A 40 mm cube sensor on a robot gripper has to look out through the front of a hollow steel frame, and this part holds it up from the inside of the frame's rear plate. The sensor's flat back must lie 31 mm above that plate, and its mounting lug takes two M4 screws, put in from the front, 24 mm apart and 32 mm above the cube's centre. The sensor weighs about 150 g and sees 2 g, the shop air is wet with emulsion, the frame is welded and painted, and four of these are needed a year.

The load is only 0.15 × 2 × 10 = 3 N, so what matters is a flat seat at the right height. A channel gives that from one strip: 4 mm S235, laser cut and bent twice, standing on its two open edges. Those edges are easy to weld to the rear plate, and the stool is painted with the frame. A solid block would do the same with far more metal.

The channel is 31 mm high, which sets the sensor's back directly. It is 44 mm wide, which leaves a flat of 28 mm between the bends for the two screws. It runs from 20 mm below the cube's centre to 45 mm above, so it backs the cube over its full height and passes the screws by 13 mm.

The two M4 holes are drilled and tapped after bending, not laser cut in the flat strip: their threads reach 12 + 2 = 14 mm from the middle, just where the bends begin, and bending would pull them out of round. They go right through the 4 mm web. That gives nearly six turns, enough for this sensor, and no nut has to be held inside a closed frame.

The part in OpenSCAD (millimetres):

```openscad
// Sensor stool.
//
// The sensor's back lies on y = 0 and the frame's rear plate on y = 31; z runs up from the cube's centre.

$fn = 96;

PLATE = 5;
DEPTH = 70;  // of the frame, over its front and rear plates
INSIDE_B = DEPTH - PLATE;
SENSOR = 40;
SENSOR_FACE_Y = -6;  // from the outside of the frame's front plate, as INSIDE_B is; the sensor stands 6 mm out of it
SENSOR_LUG = [32, 12];
SENSOR_SCREW = 12;
STOOL_W = 44;
STOOL_Z = [-20, 45];
STOOL_T = 4;
STOOL_H = INSIDE_B - SENSOR_FACE_Y - SENSOR;
SIDES = [1, -1];
TAP = 4;  // M4
eps = 0.01;

// A rectangle from y = bottom to y = top, its two lower corners rounded.
module trough(width, bottom, top, r) {
    hull() {
        for (s = SIDES)
            translate([s * (width / 2 - r), bottom + r])
                circle(r);
        translate([-width / 2, bottom + r])
            square([width, top - bottom - r]);
    }
}

module profile() {
    difference() {
        trough(STOOL_W, 0, STOOL_H, 2 * STOOL_T);
        trough(STOOL_W - 2 * STOOL_T, STOOL_T, STOOL_H + eps, STOOL_T);
    }
}

module stool() {
    difference() {
        translate([0, 0, STOOL_Z[0]])
            linear_extrude(STOOL_Z[1] - STOOL_Z[0])
                profile();
        for (s = SIDES)
            translate([s * SENSOR_SCREW, -eps, SENSOR_LUG[0]])
                rotate([-90, 0, 0])
                    cylinder(d = TAP, h = STOOL_T + 2 * eps);
    }
}

stool();
```
